This piston lifts one corner of a floating granite table on compressed air. Heights are from its underside, with the table afloat at its set height.

- Below: it sits in the cup of a rolling rubber diaphragm, 190 mm inside with a 3 mm corner radius. The cylinder's bore is 208 mm. The diaphragm's fold crests at 31 mm and moves half as far as the piston.
- Around: a fixed stop ring, from 38 to 44 mm, with a bore of 164 mm. A rubber bumper inside narrows that to 156 mm.
- Above: a load plate with a 39.9 mm spigot, 4 mm long, and a 9 mm hole on its axis. It comes down on the stop ring after 6 mm.

The table must float 6 mm down, 4 mm up and 3 mm to every side. Air at up to 0.6 MPa gives 18.7 kN, which the stop ring takes at the top of the travel. Make 48 a year.

The travel sets nearly every height here. The shoulder stands at 34 mm, 4 mm below the stop ring, and so ends the upward float. The same 34 mm suits the diaphragm: with the piston 6 mm down, the fold has moved 3 mm up its side, from 31 to 34 mm. The neck rises to 50 mm, through the ring and 6 mm beyond it, which leaves the downward float.

The neck is 150 mm in diameter, 3 mm clear of the bumper all round. The 190 mm body has the cup's 3 mm radius at its lower edge, so the rubber lies against it without a crease.

At the upper stop the shoulder meets the ring on about 6,100 mm², or 18,700 / 6,100 = 3 MPa. Aluminium 6061 is ample. All faces are round, so it is turned, and it needs no coating.

A 40 mm recess, 4.5 mm deep, centres the load plate, and a blind M8 thread below it takes one screw.

The model, in FreeCAD:

```python
"""Isolator piston."""

import FreeCAD as App
import Part
from FreeCAD import Vector

PITCH = {3: 0.5, 4: 0.7, 5: 0.8, 6: 1, 8: 1.25, 10: 1.5, 12: 1.75, 16: 2, 20: 2.5}
LEAD_IN = 1
DAMPER_H = 60
SPRING_H = 90
PISTON_D, PISTON_NECK, PISTON_Z, PISTON_H = 190, 150, 122, 34
FLOAT_DOWN = 6
STOP_RING_H = 16
SPIGOT_H = 4
LOAD_SPIGOT_D = 40
PISTON_THREAD = 24
STOP_RING_Z = DAMPER_H + SPRING_H
LOAD_PLATE_Z = STOP_RING_Z + STOP_RING_H + FLOAT_DOWN


def drill(shape, level, diameter, depth):
    return shape.cut(Part.makeCylinder(diameter / 2, depth, Vector(0, 0, level - depth)))


def tap(shape, level, m, depth):
    """Blind tapped hole, drilled three pitches deeper than the thread."""
    shape = drill(shape, level, round(m - PITCH[m], 1), depth + 3 * PITCH[m])
    return drill(shape, level, m, depth)


def rims(shape, level):
    """The circular edges at that height."""
    return [e for e in shape.Edges if isinstance(e.Curve, Part.Circle) and abs(e.CenterOfMass.z - level) < 0.001]


def disc(diameter, z, edge):
    """Both its edges are chamfered."""
    low, high = z
    shape = Part.makeCylinder(diameter / 2, high - low, Vector(0, 0, low))
    return shape.makeChamfer(edge, rims(shape, low) + rims(shape, high))


def lead_in(shape, level, diameter, edge):
    """A 45 degree chamfer at the mouth of the bore."""
    return shape.cut(Part.makeCone(diameter / 2, diameter / 2 + edge, edge, Vector(0, 0, level - edge)))


height = LOAD_PLATE_Z - PISTON_Z
part = Part.makeCylinder(PISTON_D / 2, PISTON_H)
part = part.makeFillet(3, rims(part, 0))
part = part.makeFillet(1, rims(part, PISTON_H))
part = part.fuse(disc(PISTON_NECK, (PISTON_H / 2, height), LEAD_IN)).removeSplitter()
part = drill(part, height, LOAD_SPIGOT_D, SPIGOT_H + 0.5)
part = lead_in(part, height, LOAD_SPIGOT_D, LEAD_IN)
part = tap(part, height, 8, PISTON_THREAD)

result = part
Part.show(result)
```
